The third wheel of a clockwork floor toy runs free under its front and bears up to 30 N when a child leans there. It turns on a fixed 2.4 mm pin, 7.5 mm above the floor, between two bracket walls 19.8 mm apart, and must stay in the middle between them, because it passes through an opening in the base only 5 mm wide and 16 mm long. It runs indoors on smooth floors without upkeep, at up to 0.4 m/s, and 100,000 are needed a year.

The pin's height makes the wheel 15 mm across. To keep it centred without washers or spacers, its hubs run almost from wall to wall: 19.5 mm long, with 0.15 mm of play at each end. The long bore also keeps the wheel upright on its pin.

Disc and hubs are one piece of C10C steel. A slug is upset to a disc between two long hubs, so there is nothing to join and little waste, and the bore is then drilled through at 2.55 mm, for 0.15 mm of running play.

The hubs are 4 mm in diameter, with 0.7 mm of wall round the bore. The rim is 2.4 mm wide, which leaves 1.3 mm on each side of the opening, and its edges are chamfered by 0.4 mm for the floor. Between rim and hub the web thins to 1 mm, which saves weight.

The part in CadQuery (millimetres):

```python
"""Front wheel."""

import cadquery as cq

RUN = 0.15
END_PLAY = 0.15
FRONT_D = 15
FRONT_WIDTH = 2.4
FRONT_WEB = 1
FRONT_HUB = 4
BRACKET_T = 0.5
BRACKET_INSIDE = 9.9
PIN_D = 2.4
PIN_END = BRACKET_INSIDE + BRACKET_T


def turned(profile):
    """A round piece from its (radius, y) profile."""
    return cq.Workplane("XY").polyline(profile).close().revolve(360, (0, 0, 0), (0, 1, 0))


def other_end(profile):
    return [(r, -y) for r, y in reversed(profile)]


def front_wheel_profile():
    """Rim, web, and a hub that reaches from wall to wall of the bracket."""
    r, w, hub = FRONT_D / 2, FRONT_WIDTH / 2, FRONT_HUB / 2
    half = [
        (r, w - 0.4),
        (r - 0.4, w),
        (r - 1, w),
        (r - 1.7, FRONT_WEB / 2),
        (hub + 0.5, FRONT_WEB / 2),
        (hub, FRONT_WEB),
        (hub, BRACKET_INSIDE - END_PLAY),
        (0, BRACKET_INSIDE - END_PLAY),
    ]
    return other_end(half) + half


bore = cq.Workplane("XZ").circle((PIN_D + RUN) / 2).extrude(PIN_END, both=True)
wheel = turned(front_wheel_profile()).cut(bore)

result = wheel
```
